Rear wall of a plug-in fan module: it holds the back of the fan, keeps fingers off the blades during handling, and carries the power plug. Datum: middle of the module's section, seen from the front, in mm.
- The fan's throat is 88 across, centred 6 above the middle. Rubber isolators need 4.4 holes in 0.8 thick sheet, on an 82.5 square about that axis.
- The plug's body is 13 x 7.4, centred at x -15, z -46. Its groove takes 0.8 sheet. It must float 1 each way and go in from below; the housing's lip then closes the way out. Plugging in takes up to 30 N.
- M3 screws from behind at (-20, 50.5), (30, 50.5), (4, -50.5) and (-34, -50.5).
- It is pushed through the housing from the front, past points that stand in to x ±50.45 and z ±53.7.
- Let through 27 l/s.
- 100,000 a year.

Nobody sees this part in use, so galvanised DX51D strip does without a later coating. A progressive die punches it at 0.8 mm, the thickness that isolators and plug ask for.

At 100.4 x 106.6 mm it passes the points inside the housing with 0.25 mm to spare at each side and 0.4 mm above and below.

Hexagonal holes, 5 mm across flats at 6 mm pitch, leave even 1 mm webs and open (5/6)² = 69% of the field. Round holes of the same size and pitch would open 63%. The pattern covers the throat and stops short of the screws.

The plug sits in a U-shaped slot, 15 mm wide and open at the bottom edge. It slides up into place, and the slot is 1 mm larger than its body at both sides and above.

Four collars, drawn 1 mm inward and tapped, give each M3 screw 3.6 turns. Their uneven spacing, 50 mm above and 38 mm below, lets the guard fit one way up only.

The part in FreeCAD (millimetres):

```python
"""Rear guard."""

import FreeCAD as App
import Part
from FreeCAD import Vector
from math import cos, dist, radians, sin

WIDTH, HEIGHT, DEPTH = 104, 113, 97
X, Z = WIDTH / 2, HEIGHT / 2
T = 0.8
PLAY = 0.2
M3 = 3
COLLAR_H = 1
SHELL_T = 0.6
SHELL_R = 1
SHELL_EDGE = SHELL_R + SHELL_T
REAR_SCREW_Z = 50.5
UPPER_SCREWS, LOWER_SCREWS = (-20, 30), (-4, 34)           # the lower ones flank the plug; spaced unevenly, so that the guard fits one way up only
FAN_PITCH = 82.5
FAN_HOLE = 4.4
FAN_Z = 6
THROAT = 88
HEX = 5
HEX_PITCH = 6
PLATE_X, PLATE_Z, GUARD_Y = X - SHELL_EDGE - PLAY, Z - 3.2, DEPTH - SHELL_T - T
PLUG_AT = (-15, -46)
PLUG_W = 13
PLUG_H = 7.4
FLOAT = 1
CORNERS = [(i * FAN_PITCH / 2, j * FAN_PITCH / 2) for i in (-1, 1) for j in (-1, 1)]
MOUNTS = [(x, z + FAN_Z) for x, z in CORNERS]
GUARD_SCREWS = [(s * x, s * REAR_SCREW_Z) for s, xs in ((1, UPPER_SCREWS), (-1, LOWER_SCREWS)) for x in xs]
HONEYCOMB = [((i + j / 2) * HEX_PITCH, FAN_Z + j * HEX_PITCH * sin(radians(60))) for i in range(-12, 13) for j in range(-8, 9)]
HONEYCOMB = [p for p in HONEYCOMB if dist(p, (0, FAN_Z)) < THROAT / 2 and all(dist(p, screw) > HEX_PITCH + 1 for screw in GUARD_SCREWS)]
Y_AXIS = Vector(0, 1, 0)


def collar(body, at, t=T, h=COLLAR_H):
    """An extruded collar, tapped M3."""
    base = Vector(at[0], GUARD_Y - h, at[1])
    return (
        body.fuse(Part.makeCylinder((M3 + t) / 2, h, base, Y_AXIS))
        .cut(Part.makeCylinder(M3 / 2, 2 * h, base, Y_AXIS))
    )


def rounded_plate(width, height, x, z, radius):
    """A plate of thickness T centred on x, z, with rounded corners."""
    plate = Part.makeBox(width, T, height, Vector(x - width / 2, GUARD_Y, z - height / 2))
    corners = [e for e in plate.Edges if e.BoundBox.YLength > T / 2]
    return plate.makeFillet(radius, corners)


hexagon = [
    Vector(HEX / 2 / cos(radians(30)) * cos(radians(a)), -2 * T, HEX / 2 / cos(radians(30)) * sin(radians(a)))
    for a in range(30, 391, 60)
]
hexagon[-1] = hexagon[0]
vent = Part.Face(Part.makePolygon(hexagon)).extrude(Vector(0, 4 * T, 0))
vents = Part.makeCompound([vent.translated(Vector(x, GUARD_Y, z)) for x, z in HONEYCOMB])

# the plug floats in this slot
slot = rounded_plate(PLUG_W + 2 * FLOAT, 20, PLUG_AT[0], PLUG_AT[1] + PLUG_H / 2 + FLOAT - 20 / 2, 0.5)

guard = rounded_plate(2 * PLATE_X, 2 * PLATE_Z, 0, 0, 2)
for x, z in MOUNTS:
    guard = guard.cut(Part.makeCylinder(FAN_HOLE / 2, T, Vector(x, GUARD_Y, z), Y_AXIS))
guard = guard.cut(slot)
for screw in GUARD_SCREWS:
    guard = collar(guard, screw)

result = guard.cut(vents)
Part.show(result)
```
